Two of these, one turned over, close the sides, top and bottom of a wall safe's body, and meet halfway up; they are bedded in wet mortar that must not get in, and 4,000 are needed a year. Each spans the 218.6 mm between the rear face of a 480 × 420 mm plate frame and a flat back sheet of 491 × 433 mm, both centred on the body, and is joined to both without gaps. Pieces behind the frame need an inside width of 454.2 mm and 198.1 mm of inside height from the midline, and one half also carries shelf rails on its two sides, with 75 N on each.

Mortar backs the walls and the load is small, so 1.9 mm DC01 sheet is enough. It is laser cut and folded into a trough 458 mm wide and 200 high outside, all bends with one radius.

The back needs an unbroken seam. Three lips fold outward 15 mm at the rear, so that the weld runs on the open outside. Round both halves they measure 488 × 430 mm, which leaves 1.5 mm of the back sheet all round for the fillet.

Folded lips can't turn a corner. There the trough's own bend, with 3 mm of sheet on either side, runs straight on to the back. Slits of only 0.5 mm part it from the lips, narrow enough for the seam to close. The lips are cut at 45 degrees towards the corners, and square at the midline, where they meet those of the other half.

CAD program (OpenSCAD, mm):

```openscad
// Shell half, floor down: z = 0 is the outside of the floor, the body's midline is at z = 200, and the back is towards +y.

$fn = 96;

PLATE = 9.53;
SHEET = 1.9;
DEPTH = 230;
SHELL_W = 458;
SHELL_H = 400;
SHELL_LIP = 15;
SHELL_D = DEPTH - PLATE - SHEET;
SHELL_EAR = 3;  // the corners run on to the back, and the seam weld shuts the slits beside them
SHELL_SLIT = 0.5;
eps = 0.01;

// Folds a flange from an edge of the sheet (along x, heading +y, folded to -z).
module flange(width, length, t, flare = [0, 0]) {
    half = width / 2;
    step = 360 / $fn;
    bend = concat(
        [[-eps, t]],
        [for (a = [90:-step:0]) [2 * t * cos(a), -t + 2 * t * sin(a)]],
        [[2 * t, -t - length], [t, -t - length]],
        [for (a = [0:step:90]) [t * cos(a), -t + t * sin(a)]],
        [[-eps, 0]]
    );
    leaf = [
        [-half, t + eps],
        [half, t + eps],
        [half, -t],
        [half + flare[1], -t - length],
        [half + flare[1], -t - length - eps],
        [-half - flare[0], -t - length - eps],
        [-half - flare[0], -t - length],
        [-half, -t]
    ];
    intersection() {
        rotate([90, 0, 90])
            linear_extrude(width + 2 * (max(0, flare[0], flare[1]) + eps), center = true)
                polygon(bend);
        translate([0, 2 * t + eps, 0])
            rotate([90, 0, 0])
                linear_extrude(2 * t + 3 * eps)
                    polygon(leaf);
    }
}

floor_w = SHELL_W - 4 * SHEET;
side = SHELL_H / 2 - 2 * SHEET;
lip = SHELL_LIP - SHEET;
root = SHELL_D / 2 - 2 * SHEET;
inset = SHELL_EAR + SHELL_SLIT;
floor_lip = floor_w - 2 * inset;
side_lip = side - inset;
side_mid = 2 * SHEET + (side + inset) / 2;

// Upright rectangle on y = 0 with its lower corners rounded.
module trough(width, height, r) {
    hull() {
        for (s = [-1, 1])
            translate([s * (width / 2 - r), r])
                circle(r);
        translate([-width / 2, r])
            square([width, height - r]);
    }
}

// floor and side walls
module walls() {
    rotate([90, 0, 0])
        linear_extrude(SHELL_D, center = true)
            difference() {
                trough(SHELL_W, SHELL_H / 2, 2 * SHEET);
                translate([0, SHEET])
                    trough(SHELL_W - 2 * SHEET, SHELL_H / 2, SHEET);
            }
}

// room for the lips, with a slit beside each ear
module floor_notch() {
    translate([0, 0, -eps])
        linear_extrude(SHEET + 2 * eps) {
            translate([-floor_lip / 2 - SHELL_SLIT, root])
                square([floor_lip + 2 * SHELL_SLIT, 2 * SHEET + eps]);
            for (s = [-1, 1])
                translate([s * (floor_lip + SHELL_SLIT) / 2, root])
                    square([SHELL_SLIT, SHEET], center = true);
        }
}

module side_notches() {
    rotate([90, 0, 90])
        linear_extrude(SHELL_W + 2 * eps, center = true) {
            translate([root, side_mid - side_lip / 2 - SHELL_SLIT])
                square([2 * SHEET + eps, side_lip + 2 * SHELL_SLIT]);
            translate([root, side_mid - (side_lip + SHELL_SLIT) / 2])
                square([SHEET, SHELL_SLIT], center = true);
        }
}

// lips, cut back at 45 degrees towards the corners, where the ears part them
module floor_flange() {
    translate([0, root, 0])
        flange(floor_lip, lip, SHEET, flare = [-lip, -lip]);
}

module side_flange() {
    translate([SHELL_W / 2, root, side_mid])
        rotate([0, -90, 0])
            flange(side_lip, lip, SHEET, flare = [-lip, 0]);
}

union() {
    difference() {
        walls();
        floor_notch();
        side_notches();
    }
    floor_flange();
    side_flange();
    mirror([1, 0, 0])
        side_flange();
}
```
